- Purpose: fasten a 2 mm fibre subcable to the metal neck at the back of a plug, in one stroke of the crimping tool.
- Datum: the shoulder where the neck begins; distances run backward.
- Neck: 3.7 mm across, ends at 4.6 mm, with grooves 0.15 mm deep at 1.9, 2.8 and 3.7 mm. Aramid yarn is spread over it and carries 100 N.
- Keep the first 0.9 mm of neck free: the lip of a rubber boot snaps in there. The boot's 4.2 mm bore must grip this part after crimping.
- Jacket: 2.0 mm outside, 1.4 mm inside, begins at 4.6 mm. It must be held too.
- The 0.9 mm buffered fibre inside the jacket must still slide.
- Before crimping, the part waits on the jacket and slides freely along it.
- 400,000 a year.

Yarn and jacket differ in diameter, so one stroke needs a stepped tube. It is 7 mm long and starts 0.9 mm behind the shoulder.

The mouth begins at 4.8 mm outside and 4.1 mm inside, which leaves 0.2 mm round the neck for yarn. Crimped to a 3.7 mm bore, it presses the yarn into all three grooves. Its outside is then about 4.5 mm, so the boot stretches over it and grips.

The tail begins with a 2.3 mm bore, to slide over the 2.0 mm jacket. Crimped to 1.8 mm over its last 2.3 mm, it narrows the jacket's bore to about 1.1 mm, and the 0.9 mm buffer stays free. A short cone joins the two.

The wall must flow inward without cracking, so I choose 3003 aluminium, 0.35 mm thick at the mouth and 0.3 mm at the tail. Cold-forming from wire and piercing wastes far less metal than turning.

The model, in CadQuery:

```python
"""Crimp sleeve. As crimped in one stroke: the mouth presses the yarn into the neck's grooves, and the tail grips the jacket.

z runs backward from the sleeve's mouth, which lies 0.9 mm behind the neck's shoulder.
"""

from math import sqrt
import cadquery as cq

NECK_D = 3.7
SLEEVE_L = 7
SLEEVE_CONE = (3.9, 4.7)
SLEEVE_MOUTH, SLEEVE_TAIL = (4.8, 4.1), (2.9, 2.3)
JACKET_GRIP = 1.8


def turned(profile):
    """The solid of a (diameter, z) outline about z."""
    return (
        cq.Workplane("XZ")
        .polyline([(d / 2, z) for d, z in profile])
        .close()
        .revolve(360, (0, 0), (0, 1))
    )


def squeezed(tube, bore):
    """(outside, bore) of a tube that is crimped down to that bore."""
    return sqrt(tube[0] ** 2 - tube[1] ** 2 + bore**2), bore


mouth = squeezed(SLEEVE_MOUTH, NECK_D)
tail = squeezed(SLEEVE_TAIL, JACKET_GRIP)

stations = [(mouth, 0), (mouth, SLEEVE_CONE[0]), (tail, SLEEVE_CONE[1]), (tail, SLEEVE_L)]

result = turned([(tube[0], z) for tube, z in stations] + [(tube[1], z) for tube, z in stations[::-1]])
```
